At the front of a powder gun's barrel, a ring round the 15 mm powder way must pass 100 µA at 100 kV from a sprung pin to a wire, and let rinsing air through, whichever way the nozzle is turned. From the barrel's face to the electrode's holder there are 3 mm, inside a recess 28 mm across; the 2 mm pin stands 12.2 mm off the axis and bears 1 mm ahead of the barrel's face, and the air leaves a 4.1 mm channel at the same radius on the opposite side. The wire stands 0.2 mm proud of the holder's face at a radius of 9.8 mm, where an air groove runs round from 9.2 to 10.8 mm; 300 rings are needed a year.

The current is tiny, so the ring needn't be metal. Carbon-filled acetal under 1,000 ohm cm gives at worst 10 Ωm × 0.034 m / (2 × 13 mm²) = 13 kΩ halfway round, a loss of 1.3 V out of 100 kV. It also gives a little where the wire presses, and doesn't corrode in damp air.

It is turned from bar, with one hole drilled. The main disc is 2 mm thick and 28.08 mm across, a light press in its recess, so it stays put while the gun is open.

Behind it a collar 18 mm across and 1 mm high meets the barrel and parts the powder from the air. Outside the collar a 1 mm deep space runs all round. Pin and air channel both open into it, so the nozzle's angle to the barrel doesn't matter. A 2 mm hole at a radius of 10.2 mm passes the air on to the holder's groove. The ring's angle in the holder does matter: the hole reaches from 9.2 to 11.2 mm off the axis, and over the wire it would take away the face that the wire presses on. So the ring is pressed in with its hole opposite the wire.

The part in FreeCAD (millimetres):

```python
"""Contact ring. Z runs forward along the gun's axis from the back of its body; the barrel's face is at z = 254."""

import FreeCAD as App
import Part
from FreeCAD import Vector

BARREL_END = 254
NOZZLE_BORE = 15
RING_D = 28
RING_T = 3
RING_RELIEF = (18, 1)
RINSE_R = 10

HOLDER_AT = BARREL_END + RING_T
RING_BACK = BARREL_END + RING_RELIEF[1]

relief = Part.makeCylinder(RING_RELIEF[0] / 2, RING_RELIEF[1], Vector(0, 0, BARREL_END))
ring = Part.makeCylinder((RING_D + 0.08) / 2, HOLDER_AT - RING_BACK, Vector(0, 0, RING_BACK))
piece = ring.fuse(relief)

bore = Part.makeCylinder(NOZZLE_BORE / 2, RING_T + 2, Vector(0, 0, BARREL_END - 1))
air_hole = Part.makeCylinder(1, RING_T + 2, Vector(-RINSE_R - 0.2, 0, BARREL_END - 1))
piece = piece.cut(bore).cut(air_hole)

result = piece.removeSplitter()
Part.show(result)
```
